Each of the two pumps in our pool cleaner needs a passage from its impeller to the outlet. The same piece must carry the outlet flap and keep fingers off the blades.

Datum: machine centre at floor level, y toward the outlet.
- A flat deck at z = 118 has a 45.6 mm impeller bore centred at y = 33, and 2.2 mm screw holes at (±37, 52). The turning shaft ends at z = 120.
- The outlet panel's mouth starts at y = 80; it is 61 mm wide at its foot, z = 121.3, and its sides lean out by 9°, to 69 mm at the height of the flap's hinge. The flap's seat lines both sides, 2 mm thick.
- The flap's 2.4 mm hinge bar lies at y = 84.3, z = 146.3 and is exposed in two 7.2 mm notches at x = ±16. Pads on the hood come down to z = 148.6 over them.

Stay beyond y = 7 and below z = 150. Flow is 5 m³/h at 1.4 kPa. The 5.6 mm child's test finger, put in at the outlet, must not reach the blades. Chlorinated water; 120,000 a year.

One ASA moulding does all three jobs, with the feet of its guard held in slots in the deck. It is open underneath, so a single core fills it from below and the deck serves as its floor.

**Flow.** The plan wraps the impeller bore and widens to 68 mm at the outlet. The roof climbs at about 37° behind the impeller to z = 149 and turns the rising water toward the mouth. Walls are 2 mm.

**Guard.** Nine upright vanes stand at 6.4 mm pitch. Draft takes them from 1.8 mm at the roof to 1.3 mm at the deck, so the gaps are 4.6 to 5.1 mm, and 4.9 mm at the side walls. All are narrower than the 5.6 mm finger, but that alone would not stop it. With free feet, a side force of only 1.1 N at z = 126 would bend a vane by 0.31 mm (ASA, 2200 MPa), so two of them would open their 5.0 mm gap to 5.6 mm. The vanes therefore run on down to z = 116.8, into slots in the deck, and the same opening takes about 8 N on each.

The deck's designer is asked for these nine slots, at the vanes' pitch: 1.6 mm wide, 12 mm long (y = 65 to 77) and 1.5 mm deep in the 3 mm deck. The duct can't seat without them. A foot has 0.16 mm of play each way in its slot, and the duct 0.15 mm at its screws. At the deck, a gap between vanes can thus grow to 5.1 + 2 × 0.16 = 5.4 mm, and one at a side wall to 4.94 + 0.16 + 0.15 = 5.25 mm. At 6.3 mm pitch the one at the wall could reach 5.65 mm and let the finger in.

**Flap.** Two lugs 6.4 mm wide have saddles open at the top. The bar drops in with 0.15 mm of play all round, and the hood's pads shut them. A lip between and beside the lugs runs 0.2 mm behind the bar and closes the way over the flap.

Two ears, 2.5 mm thick, take the screws.

The part in CadQuery (millimetres):

```python
"""Duct."""

import math
import cadquery as cq

RIB = 2
DRAFT = 1
CLEAR_D = 3.2
DECK_Z = 118
MOUTH_Z = 121.3
MOUTH_BACK = 80
MOUTH_HALF = 30.5
MOUTH_FLARE = 9
FLAP_AXIS = (84.3, 146.3)
FLAP_BAR_D = 2.4
FLAP_SEAT = 2
LUG_X, LUG_W, LUG_R = 16, 6.4, 2.8
PUMP_Y = 33
SHROUD_D = 45.4
DUCT_TOP, DUCT_SCREW = 149, (37, 52)
VANES, VANE_PITCH, VANE, VANE_Y = 9, 6.4, (0.9, 6), 71  # gaps of 5.1 at most stop the 5.6 mm child's finger of IEC 61032
VANE_FOOT = 1.2  # each vane goes so deep into a slot in the deck, which keeps a finger from bending it aside


def tan(degrees):
    return math.tan(math.radians(degrees))


def both_sides(half):
    """Corners on the +x side, and their mirror images."""
    return half + [(-x, y, radius) for x, y, radius in half[::-1]]


def corners(x, y):
    return [(x, y), (-x, y), (-x, -y), (x, -y)]


def outline(plane, points, grow=0):
    """A closed wire on the workplane through corners (x, y) or (x, y, radius), moved outward by grow."""
    ring = [cq.Vector(p[0], p[1]) for p in points]
    turn = math.copysign(1, sum(a.cross(b).z for a, b in zip(ring, ring[1:] + ring[:1])))
    ends = []
    for k, corner in enumerate(ring):
        a, b = (corner - ring[k - 1]).normalized(), (ring[(k + 1) % len(ring)] - corner).normalized()
        corner = corner + cq.Vector(a.y + b.y, -a.x - b.x) * (turn * grow / (1 + a.dot(b)))
        r = points[k][2] if len(points[k]) > 2 else 0
        r = r and max(r + grow * math.copysign(1, a.cross(b).z * turn), 0.8)
        back = r * math.tan(a.getAngle(b) / 2)
        ends.append((corner - a * back, corner + b * back))
    wire = plane.moveTo(ends[-1][1].x, ends[-1][1].y)
    for start, end in ends:
        wire = wire.lineTo(start.x, start.y)
        if (end - start).Length > 1e-6:
            wire = wire.tangentArcPoint((end.x, end.y), relative=False)
    return wire.close()


def oblong(half, radius, at=(0, 0)):
    return [(at[0] + x, at[1] + y, radius) for x, y in corners(*half)]


def prism(points, z_wide, z_narrow, draft=DRAFT, grow=0):
    """The outline at z_wide, drawn in by the draft toward z_narrow."""
    wide = outline(cq.Workplane("XY", origin=(0, 0, z_wide)), points, grow)
    narrow = outline(cq.Workplane("XY", origin=(0, 0, z_narrow)), points, grow - abs(z_narrow - z_wide) * tan(draft))
    return cq.Workplane(obj=cq.Solid.makeLoft([wide.val(), narrow.val()], True))


def across_x(points, x0, x1, grow=0):
    """A side profile (y, z), from x0 to x1."""
    return outline(cq.Workplane("YZ", origin=(x0, 0, 0)), points, grow).extrude(x1 - x0)


def duct_body(inset):
    """One pump's duct, round over the impeller and open toward +y; or the way through it."""
    r, half = SHROUD_D / 2 + 2.5, MOUTH_HALF + 3.5
    plan = both_sides([(r - 1.5, PUMP_Y - r, r - 1), (half, MOUTH_BACK - 10, 30), (half, MOUTH_BACK + 9, 0)])
    side = [(0, 110), (0, 130, 0), (PUMP_Y - 8, DUCT_TOP, 22), (100, DUCT_TOP), (100, 110)]
    body = prism(plan, DECK_Z - inset, DUCT_TOP + 1, DRAFT, inset * tan(DRAFT) - inset)
    return body.intersect(across_x(side, -50, 50, -inset))


def make_duct():
    y, z = FLAP_AXIS
    end, r = MOUTH_BACK - 0.15, FLAP_BAR_D / 2 + 0.15
    duct = duct_body(0)
    for side in (1, -1):
        duct = duct.union(prism(oblong((6.5, 4), 3.5, (side * (DUCT_SCREW[0] - 2.5), DUCT_SCREW[1])), DECK_Z, DECK_Z + 2.5))
    duct = duct.cut(duct_body(RIB))
    duct = duct.cut(across_x([(end, 110), (end, DECK_Z), (end - 0.3, DUCT_TOP + 1), (100, DUCT_TOP + 1), (100, 110)], -50, 50))

    vane = prism(oblong(VANE, 0, (0, VANE_Y)), DUCT_TOP - RIB + 0.5, DECK_Z - VANE_FOOT, 0.5).val()
    duct = duct.union(cq.Workplane("XY").rarray(VANE_PITCH, 1, VANES, 1).eachpoint(lambda place: vane.moved(place)))

    holes = (
        cq.Workplane("XY", origin=(0, 0, DECK_Z - 1))
        .pushPoints([(side * DUCT_SCREW[0], DUCT_SCREW[1]) for side in (1, -1)])
        .circle(CLEAR_D / 2)
        .extrude(4)
    )
    duct = duct.cut(holes)

    lip, half = y - r - 0.05, MOUTH_HALF - FLAP_SEAT - 0.2 + (z - 1.9 - MOUTH_Z) * tan(MOUTH_FLARE)
    duct = duct.union(across_x([(end - 4, z + 1.9), (end + 0.3, z + 1.9), (lip - 0.05, z + 0.4), (lip, z - 1.9), (end + 0.3, z - 1.9), (end - 4, z + 0.8)], -half, half))  # closes the way over the flap

    seat = across_x([(y - r - 0.05, z + 3, 0), (y - r, z - r, r - 0.05), (y + r, z - r, r - 0.05), (y + r + 0.05, z + 3, 0)], -30, 30)
    for x in (LUG_X, -LUG_X):  # the lugs that the flap hangs on
        lug = across_x([(end - 4, z + 2), (y + LUG_R, z + 2, 0.8), (y + LUG_R, z - LUG_R, LUG_R - 0.1), (end, z - LUG_R + 0.6), (end - 4, z + 0.6)], x - LUG_W / 2, x + LUG_W / 2)
        duct = duct.union(lug.cut(seat))
    return duct


result = make_duct()
```
